At the back of the robot's column sit the main switch and, below it, the charging socket. The column is a 120 mm square tube, and its cover stands well away from it. We need whatever carries the two units up to the cover.

Heights count from the midpoint between the units. The units sit at +25 and −25 mm; each has a 22 mm threaded neck, a 29 mm collar in front and a 29 mm ring nut behind. The tube has M4 threads at +61 and −61 mm on its centre line. The cover's inner face lies 37.5 mm behind the tube's back. Its window is 42 mm wide with round ends, 92 mm high in all, and nobody should be able to look or poke past the units.

People push and turn here, up to 100 N on one unit. 40 robots a year.

A hat-shaped bracket bridges the gap in one piece: two feet on the tube, two legs and a face. Laser-cut 2 mm aluminium 5052, folded four times, suits 40 a year, and anodising dresses the part that shows.

The face stands 37 off the tube, 0.5 short of the cover, and is 46 wide and about 100 high. It overlaps the window all round and closes it from behind. The units go into 22.4 holes at ±25. The ring nuts fit between the legs and are tightened before the panel goes onto the column. The feet carry 4.5 holes at ±61, outside the legs, where a key reaches them.

A push of 100 N on one unit bends the face with 1.9 N m. Beside the hole 23.6 of width is left, 15.7 mm³ of section, so the stress is about 120 N/mm², under the sheet's 190.

The part in OpenSCAD (millimetres):

```openscad
/* Switch panel. A hat on the column's back, which brings its switches up to a window in the cover.
Here z counts from the floor, so the midpoint between the units lies at z = 625; y counts from the column's axis, so the tube's back lies at y = 60. */

$fn = 96;

SHEET_T = 2;
COLUMN_TUBE = 120;
PANEL_FACE = 97;  // y of the face
PANEL_UNITS = [650, 600];  // z of each unit: main switch, charging socket
PANEL_WIDTH = 46;
PANEL_MARGIN = 25;
PANEL_FOOT = 18;
CLEAR_M4 = 4.5;
eps = 0.01;

foot = (COLUMN_TUBE + SHEET_T) / 2;
face = PANEL_FACE - SHEET_T / 2;
low = min(PANEL_UNITS) - PANEL_MARGIN;
high = max(PANEL_UNITS) + PANEL_MARGIN;
bottom = low - PANEL_FOOT;
top = high + PANEL_FOOT;
panel_bolts = [low - PANEL_FOOT + 7, high + PANEL_FOOT - 7];


// The area behind the sheet's centre line, with its edge moved out by shift.
module behind(shift) {
    convex = 1.5 * SHEET_T + shift;
    concave = 1.5 * SHEET_T - shift;
    spare = 5 * SHEET_T;

    offset(r = convex) offset(delta = -convex)
    offset(r = -concave) offset(delta = concave)
    union() {
        translate([0, bottom - spare])
            square([foot + shift, top - bottom + 2 * spare]);
        translate([0, low - shift])
            square([face + shift, high - low + 2 * shift]);
    }
}


// The edge of the bent sheet; the inside radius is one thickness.
module strip() {
    intersection() {
        difference() {
            behind(SHEET_T / 2);
            behind(-SHEET_T / 2);
        }
        translate([foot - SHEET_T, bottom])
            square([face - foot + 2 * SHEET_T, top - bottom]);
    }
}


// Holes along y through the sheet whose middle lies at y = level.
module bore(diameter, level, heights) {
    for (z = heights)
        translate([0, level, z])
            rotate([90, 0, 0])
                cylinder(d = diameter, h = SHEET_T + 2 * eps, center = true);
}


difference() {
    rotate([90, 0, 90])
        linear_extrude(PANEL_WIDTH, center = true)
            strip();
    bore(CLEAR_M4, foot, panel_bolts);
    bore(22.4, face, PANEL_UNITS);  // IEC 60947-5-1 mounting holes
}
```
